- Fixed core of a drone's outrunner motor. It holds the wound stator outside and the shaft's bearings inside.
- Heights are from the deck on which it stands. The deck is 3 mm thick with a 28 mm centre hole, and has clearance holes for four M3 screws from below, on a 35 mm circle.
- Stator: bore 30 mm, 15 mm tall, its underside at +7 mm. Its coils hang 2 mm lower and begin 21.5 mm from the axis.
- Two ball bearings, 10 x 22 x 6 mm. The lower one spans -6 to 0 mm and the upper one +18 to +24 mm.
- The turning bell's ceiling is at +25 mm.
- Loads: 3 N m of torque at peak, and 90 N of thrust that the shaft passes upward into the lower bearing.
- Damp air, hot winding.
- Yearly need: 3,000.

Nearly every surface is round and shares one axis, so the carrier is turned from 6061-T6 bar. Aluminium also leads the stator's heat down into the deck. Each bearing seat opens to its own end, which takes two collet set-ups, and the second must run true to the first.

A 28 mm spigot centres the carrier in the deck. Above it a 41 mm flange carries the stator at +7 mm and clears the coils by 1 mm. The four M3 threads run through this flange, and at 3 N m each screw sees only about 43 N sideways.

The stator sits on a 29.96 mm hub, which leaves a thin gap for adhesive. Over 15 mm of height the bond carries about 0.14 MPa.

The bearing seats are 0.01 mm under size for a light press. Aluminium grows more than steel, and about 40 K of warming undoes this press, so the outer rings are also set in retaining compound. Between them the bore narrows to 19.5 mm. The upper end of the lower seat is thus a shoulder that takes the thrust on the bearing's outer ring, while the inner ring turns free.

The part in CadQuery (millimetres):

```python
"""Stator carrier. The deck on which it stands is at z = 18."""

import cadquery as cq

DECK_Z = 18
SPIGOT_D = 28
CARRIER_Z = (12, 25, 42)  # foot, stator seat, top
CARRIER_D = 41
CARRIER_BORE = 19.5
CARRIER_SCREW_R = 17.5
STATOR = (30, 42, 62, 15)  # bore, tooth root, diameter, stack: size 6215
BEARING = (10, 22, 6)  # 6900
RACE_PRESS = 0.01

SPIGOT_PLAY = 0.04
STATOR_PLAY = 0.04
LEAD_IN = 0.4

(foot, seat, top), race, width, c = CARRIER_Z, BEARING[1] - RACE_PRESS, BEARING[2], LEAD_IN
spigot, hub = (SPIGOT_D - SPIGOT_PLAY) / 2, (STATOR[0] - STATOR_PLAY) / 2

# (radius, station) points
profile = [
    (race / 2 + c, foot),
    (spigot - c, foot),
    (spigot, foot + c),
    (spigot, DECK_Z),
    (CARRIER_D / 2, DECK_Z),
    (CARRIER_D / 2, seat),
    (hub, seat),
    (hub, top - c),
    (hub - c, top),
    (race / 2 + c, top),
    (race / 2, top - c),
    (race / 2, top - width),
    (CARRIER_BORE / 2, top - width),
    (CARRIER_BORE / 2, foot + width),
    (race / 2, foot + width),
    (race / 2, foot + c),
]

carrier = cq.Workplane("XZ").polyline(profile).close().revolve(360, (0, 0), (0, 1))

# M3 threads through the flange
carrier = (
    carrier.copyWorkplane(cq.Workplane("XY", origin=(0, 0, seat)))
    .polarArray(CARRIER_SCREW_R, 45, 360, 4)
    .hole(3, seat - DECK_Z)
)

result = carrier
```
